A swinging door frame hangs on an upright steel rod that turns in two identical bearings, one at each end.

- The rod is 12 mm in diameter and 499 mm long, with 1 mm chamfers. It needs 1 mm of end play. It is welded to the swinging steelwork and powder coated with it.
- The bearings sit on two flat steel faces, 516 mm apart. An M5 screw comes through each face on the rod's axis and stands 6 mm proud.
- Rod and bearings are put together first and slid in sideways between the faces.
- Swinging steelwork starts 21 mm above the lower face.
- The lower bearing carries 240 N of weight. A push on the open door adds 2.2 kN sideways for a moment.
- 30,000 swings of 70° in a damp kitchen, with no upkeep.
- 6,000 bearings a year.

Because the set slides in sideways, the bearing can have no spigot: its base is flat and only the screw holds it. It is a cup turned from C360 brass, which runs on steel without upkeep. It is left unplated: nickel plating would line the bore too, and the rod would run on nickel, which galls against steel. Bare brass only tarnishes in a damp kitchen. It is 18 mm in diameter and 20 mm high, 1 mm under the moving steelwork.

The bore is 12.2 mm wide and 12 mm deep, for 0.2 mm of play. The rod's powder coat, about 0.07 mm thick, would take 0.14 mm of that and then wear off, so the rod's designer is asked to have 12 mm at each end capped during coating. These bare ends are greased when the cups go on, which also keeps rust off them. The 8 mm left below it is tapped M5 and takes the screw's 6 mm. Two such floors leave 500 mm for the 499 mm rod. The lower floor also carries the weight.

Less the chamfers, 10.5 mm of rod bears: 2,200 / (12 × 10.5) = 17 MPa. That push acts about 14 mm above the base and tips the cup over its 9 mm radius, so the screw sees 3.4 kN. The mouth has 0.5 mm chamfers to lead the rod in.

The part in OpenSCAD (millimetres):

```openscad
// Bush, of bare brass: the steel rod would gall on nickel plating.

$fn = 96;

M5 = 5;
PLAY = 0.2;
BUSH_D = 18;
BUSH_H = 20;
BUSH_CHAMFER = 0.5;
ROD_D = 12;
BUSH_DEPTH = 12;
BUSH_BORE = ROD_D + PLAY;  // the rod's ends must be capped during coating, and greased

module bush() {
    rotate_extrude()
        polygon([
            [M5 / 2, 0],
            [BUSH_D / 2, 0],
            [BUSH_D / 2, BUSH_H - BUSH_CHAMFER],
            [BUSH_D / 2 - BUSH_CHAMFER, BUSH_H],
            [BUSH_BORE / 2 + BUSH_CHAMFER, BUSH_H],
            [BUSH_BORE / 2, BUSH_H - BUSH_CHAMFER],
            [BUSH_BORE / 2, BUSH_H - BUSH_DEPTH],
            [M5 / 2, BUSH_H - BUSH_DEPTH]
        ]);
}

bush();
```
